Two equal jaws grip the neck of a welding torch, 16 to 22 mm in diameter, and the pair hangs on a bracket at either end of a carriage. Design the jaw; 600 a year.

The bracket has an upright T-profile, 30 mm long: neck 14 mm wide and 4 mm high, head 19 mm wide and 3.5 mm thick. The jaw slides on lengthwise. An M6 screw through the middle of the T then pushes against the jaw and jams it. In the T's face, at each end, is a notch 9 mm wide and 4 mm deep, open at the end; it reaches inward to 7.5 mm from the middle. The 7 mm head of an M4 cap screw in the jaw should come to rest against its inner end, so that the clamp can't slip through.

Two M5 x 30 cap screws draw the jaws together. The load is 1.5 kg, the torch is hot, and the welder wears gloves.

Either jaw may face the bracket, so both are the same part, turned half round. Each has one clearance hole and one M5 thread, 18 mm to either side of the middle; a 22 mm neck leaves 4.5 mm to the screws.

The vee is 90 degrees and 10 mm deep. A 16 mm neck leaves 2.6 mm between the jaws, so they still pull tight, and a 22 mm neck 11.1 mm. The M5 heads are sunk to 11.5 mm from the gripping face, so at the widest setting 7.4 mm of thread still engages.

The back carries the T-slot: a 14.3 mm mouth, a space 20.5 x 4 mm for the head, and 3 mm lips, against which the M6 screw pulls the T. The slot's mouth has 1 mm lead-ins, so it finds the T in gloved hands. M4 threads at ±11 mm take the stop screw.

It is milled from 6061 aluminium, with a 3 mm relief at the root of the vee, and anodised.

The part in CadQuery (millimetres):

```python
"""Clamp jaw."""

import cadquery as cq

BOTH = (-1, 1)
CLEARANCE = {3: 3.4, 4: 4.5, 5: 5.5, 6: 6.6, 8: 9}  # ISO 273 medium
LEAD_IN = 0.3

TEE_LEAD = 1  # chamfers on the ends of the T and of its slot
STOP_SCREW_AT = 11
JAW_W, JAW_H, JAW_T, JAW_BOSS_W, JAW_BACK = 50, 30, 17, 30, 25
JAW_LIP, JAW_MOUTH, JAW_SLOT_W, JAW_SLOT_T, JAW_FLOOR = 3, 14.3, 20.5, 4, 17.5
VEE, VEE_RELIEF_W, VEE_RELIEF, JAW_SCREW_X, JAW_SCREW_SEAT = 10, 3, 10.7, 18, 11.5
JAW_MOUTH_SIDE = [
    (JAW_MOUTH / 2 + TEE_LEAD, -JAW_H / 2),
    (JAW_MOUTH / 2, TEE_LEAD - JAW_H / 2),
    (JAW_MOUTH / 2, JAW_H / 2 - TEE_LEAD),
    (JAW_MOUTH / 2 + TEE_LEAD, JAW_H / 2),
]


def mirrored(side):
    """A symmetric outline from its right side."""
    return side + [(-u, v) for u, v in reversed(side)]


lip = JAW_BACK - JAW_LIP
side = [
    (VEE, 0),
    (JAW_W / 2, 0),
    (JAW_W / 2, JAW_T),
    (JAW_BOSS_W / 2, JAW_T),
    (JAW_BOSS_W / 2, JAW_BACK),
    (JAW_MOUTH / 2, JAW_BACK),
    (JAW_MOUTH / 2, JAW_FLOOR),
]

vee_relief = (
    cq.Workplane("XY")
    .slot2D(2 * VEE_RELIEF, VEE_RELIEF_W, 90)
    .extrude(JAW_H / 2, both=True)
)
tee_slot = (
    cq.Workplane("XY")
    .center(0, lip - JAW_SLOT_T / 2)
    .rect(JAW_SLOT_W, JAW_SLOT_T)
    .extrude(JAW_H / 2, both=True)
)
mouth = (
    cq.Workplane("XZ", origin=(0, JAW_BACK, 0))
    .polyline(mirrored(JAW_MOUTH_SIDE))
    .close()
    .extrude(JAW_BACK - JAW_FLOOR)
)

jaw = (
    cq.Workplane("XY")
    .polyline([(0, VEE)] + mirrored(side))
    .close()
    .extrude(JAW_H / 2, both=True)
    .cut(vee_relief)
    .cut(tee_slot)
    .cut(mouth)
)

# On the ZX planes the points are (z, x)
result = (
    jaw
    .copyWorkplane(cq.Workplane("ZX", origin=(0, JAW_BACK, 0)))
    .pushPoints([(0, -JAW_SCREW_X)])
    .cboreHole(CLEARANCE[5], 9, JAW_BACK - JAW_SCREW_SEAT, depth=JAW_BACK)
    .copyWorkplane(cq.Workplane("ZX", origin=(0, JAW_T, 0)))
    .pushPoints([(0, JAW_SCREW_X)])
    .hole(5, depth=JAW_T)
    .copyWorkplane(cq.Workplane("ZX", origin=(0, JAW_FLOOR, 0)))
    .pushPoints([(s * STOP_SCREW_AT, 0) for s in BOTH])
    .cskHole(4, 4 + 2 * LEAD_IN, 90, depth=10)
)
```
